Two electronic units have to hang side by side on the outside of a steel chassis wall and lose their heat into it, as there is no fan. Design what goes between.

The units' bases measure up to 100 × 92 mm, and their centres are 112 apart. Each has four M5 threads, 10 deep, in its back at 70 × 60, and no other fixing. The wall offers four M5 threads at 224 × 114, centred on the pair. It is painted, 5 mm thick and has openings behind the units, the largest 78 mm square, so it can't touch them all over.

The controllers' side gives off about 30 W. Fitters want to build each pair on the bench and hang it in one go. The air is dusty, at up to 40 °C. Each robot has two such pairs, which makes 2,000 a year.

Since the units can only be screwed from behind, the screws' heads end up against the wall. They must be flush, or they would hold the plate off and break the heat's path. So I countersink eight holes in the back of a 5 mm aluminium plate; the countersinks go about 3 mm deep.

6061 carries heat sideways past the wall's openings to where steel touches. Through its thickness, 30 W over two bases loses well under 1 K.

The outline is 242 × 138. That puts the four wall screws at the corners, 11 mm above or below the units' bases, where a driver reaches them with both units in place.

It is laser-cut, drilled and tumbled, and left bare, because 6061 needs no coat here. Powder 0.08 mm thick would cost only about half a kelvin at each face, and so does the wall's own paint.

CAD program (CadQuery, mm):

```python
"""Heat plate."""

import cadquery as cq

HEAT_PLATE = (242, 138, 5)
UNIT_PITCH = 112
UNIT_SCREWS = (70, 60)
CLEAR = {3: 3.4, 4: 4.5, 5: 5.5, 6: 6.6, 8: 9, 10: 11, 12: 13.5}
BOTH = (1, -1)


def grid(across, along, centre=(0, 0)):
    return [(centre[0] + i * across / 2, centre[1] + j * along / 2) for i in BOTH for j in BOTH]


HEAT_PLATE_HOLES = grid(2 * UNIT_PITCH, 114)
UNIT_HOLES = [hole for side in BOTH for hole in grid(*UNIT_SCREWS, (side * UNIT_PITCH / 2, 0))]
COUNTERSINK = 11.6

plate = (
    cq.Workplane("XY")
    .box(*HEAT_PLATE, centered=(True, True, False))
    .edges("|Z")
    .fillet(6)
    .faces("<Z")
    .workplane(origin=(0, 0, 0))
    .pushPoints(HEAT_PLATE_HOLES)
    .hole(CLEAR[5])
    .pushPoints(UNIT_HOLES)
    .cskHole(CLEAR[5], COUNTERSINK, 90)
)

result = plate
```
